Close the front of an actuator's guide tube, guide its push rod and stop the rod's outward run. The aluminium tube is 16 mm round with flats 12 mm apart. Inside is a way 10 mm wide between the flats and 9 mm high; above and below it, slots with 4.2 mm mouths reach 6.7 mm from the axis. The rod is 9 mm stainless steel. Counting back from the tube's front end, a plastic slider on the rod must be stopped at 2.3 mm, and a circuit board in the lower slot ends at 2.65 mm. Counting forward, the bracket's pin comes as near as 4.7 mm. If a switch fails, the slider strikes with 350 N. Everything must pass an 18 x 25 mm opening, and dust should stay out. The yearly need is 30,000.

Black acetal runs dry on stainless steel and moulds in one shot, with the core forming skirt, jaws and bore. A moulded bore isn't close enough to guide or wipe the rod, so it is reamed to 9.05 mm.

The front wall is only 1.1 mm thick, which leaves the bracket 3.6 mm behind its pin's centre. The wall alone would be a poor bearing, so two jaws reach 2.3 mm into the way and carry the bore on to about 3.2 mm. Their ends are the slider's stop.

Each jaw has a tenon, 4.1 mm wide, in one of the tube's slots. A skirt 18 mm across, with flats 14 mm apart, covers the tube's end.

Two 1 mm spring pins go in from one flat, through skirt, tube and tenons. At 350 N they press on the tenons with 350 / (2 x 4.1 x 1) = 43 MPa if the skirt takes nothing. That is the cap's weak point, and it needs a test.

The part in build123d (millimetres):

```python
"""End cap. Z points forward and Y up; z = 0 is the skirt's rear edge, and the tube's front end stands at z = 3.9."""

from build123d import *

EDGE_BREAK = 0.2
LEAD_IN = 0.3
TUBE_D = 16
TUBE_W = 12
WAY_W, WAY_H, WAY_R = 10, 9, 1  # the slider's way, broached to size
SLOT_MOUTH = 4.2
SLOT_W = 5.3
SLOT_FLOOR = 6.7
SLOT_R = 0.2
CAP_D = 18
CAP_W = 14
CAP_L = 5
CAP_EDGE = 0.5
CAP_WALL, SKIRT_PLAY, CAP_BORE, CAP_DRAFT = 1.1, 0.2, 9.05, 0.5  # the bore is reamed
JAW_L, JAW_GAP, TENON_PLAY = 2.3, 4, 0.1  # two jaws centre it in the way and carry the bore on; each has a tenon in a slot
CAP_PIN_D = 1
CAP_PIN_BACK = 1.2
CAP_PIN_APART = 11.2
ON_BASE = Align.CENTER, Align.CENTER, Align.MIN


def flatted(d, across):
    """A round with two flats, which face along X."""
    with BuildSketch() as outline:
        Circle(d / 2)
        Rectangle(across, d + 1, mode=Mode.INTERSECT)
    return outline.sketch


def half_section(*points):
    """The section of a round piece from (radius, z) points, to be revolved about Z."""
    with BuildSketch(Plane.XZ) as section:
        with BuildLine():
            Polyline(*points, close=True)
        make_face()
    return section.sketch


def cap_pin_places(z):
    """Where the cap's two pins go in, at the cap's flat on the -X side; each place's own Z points along its pin."""
    return [Location((-CAP_W / 2, way * CAP_PIN_APART / 2, z), (0, 90, 0)) for way in (1, -1)]


def cap_skin():
    with BuildPart() as skin:
        extrude(flatted(CAP_D, CAP_W), CAP_L, taper=CAP_DRAFT)
        fillet(skin.edges().filter_by_position(Axis.Z, 1, CAP_L + 1), CAP_EDGE)
    return skin.part


def cap_moulding(bore):
    floor = CAP_L - CAP_WALL
    with BuildPart() as cap:
        add(cap_skin())
        extrude(flatted(TUBE_D + SKIRT_PLAY, TUBE_W + SKIRT_PLAY), floor, mode=Mode.SUBTRACT)
        chamfer(cap.faces().sort_by(Axis.Z)[0].inner_wires()[0].edges(), LEAD_IN)
        with BuildSketch(Plane.XY.offset(floor)):
            RectangleRounded(WAY_W, WAY_H, WAY_R)
            RectangleRounded(SLOT_MOUTH - TENON_PLAY, 2 * SLOT_FLOOR - TENON_PLAY, SLOT_R)
            Rectangle(WAY_W, JAW_GAP, mode=Mode.SUBTRACT)
        extrude(amount=-JAW_L)
        revolve(half_section((0, 0), (bore / 2, 0), (bore / 2, CAP_L - EDGE_BREAK - (CAP_BORE - bore) / 2), (CAP_BORE / 2 + EDGE_BREAK, CAP_L), (0, CAP_L)), Axis.Z, mode=Mode.SUBTRACT)
    return cap.part


with BuildPart() as cap:
    add(cap_moulding(CAP_BORE))
    with Locations(*cap_pin_places(CAP_L - CAP_WALL - CAP_PIN_BACK)):
        Cylinder(CAP_PIN_D / 2, (CAP_W + SLOT_W) / 2, align=ON_BASE, mode=Mode.SUBTRACT)

result = cap.part
```
